A screw that holds the pivot of a toy's head would show on the cheek, and a small cover has to close the hole above it. Its seat is a straight round recess, 10.5 mm across and 2.1 mm deep, with a 4.2 mm screw pocket in the middle of the flat floor; the screw's head lies wholly below that floor. Children will pick at the cover, a repairer must be able to prise it out, and 200,000 are needed a year.

With a straight recess and no undercut, only friction can hold the cover. A soft TPE disc does this without glue and can be prised out.

I make it 10.9 mm across, 0.4 mm over the recess, so it is squeezed by 0.2 mm all round. A hard plastic disc with that much interference would load the rim around it.

The lower edge has a bevel 0.4 mm wide and 0.5 mm high, so its foot is 10.1 mm across and drops in before the squeeze begins. The disc is 2.1 mm thick near the edge and 2.2 mm in the middle, which brings it level with the recess's rim and leaves little for a fingernail. A 0.3 mm round finishes the top edge. The underside is flat, because the screw's head does not reach it.

The model, in FreeCAD:

```python
"""Cheek plug. Soft, and 0.4 larger across than its recess; it hides the screw."""

import math
import FreeCAD as App
import Part
from FreeCAD import Vector

PLUG_SQUEEZE = 0.2  # on the plug's radius
CAP_PLUG_D = 10.5

r = CAP_PLUG_D / 2 + PLUG_SQUEEZE

# The top falls from 2.2 at the centre to 2.1 at the rim, which is rounded
fillet = 0.3
slope = math.atan2(2.2 - 2.1, r)
centre = Vector(r - fillet, 0, 2.2 - (r - fillet) * math.tan(slope) - fillet / math.cos(slope))


def on_fillet(angle):
    """The point of the rim's fillet at an angle above the horizontal."""
    return centre + Vector(math.cos(angle), 0, math.sin(angle)) * fillet


top_angle = math.pi / 2 - slope
start, middle, end = on_fillet(0), on_fillet(top_angle / 2), on_fillet(top_angle)

outline = Part.makePolygon([end, Vector(0, 0, 2.2), Vector(0, 0, 0), Vector(r - 0.4, 0, 0), Vector(r, 0, 0.5), start])
rim = Part.Arc(start, middle, end).toShape()
half_section = Part.Face(Part.Wire(outline.Edges + [rim]))
plug = half_section.revolve(Vector(0, 0, 0), Vector(0, 0, 1), 360)

result = plug
Part.show(result)
```
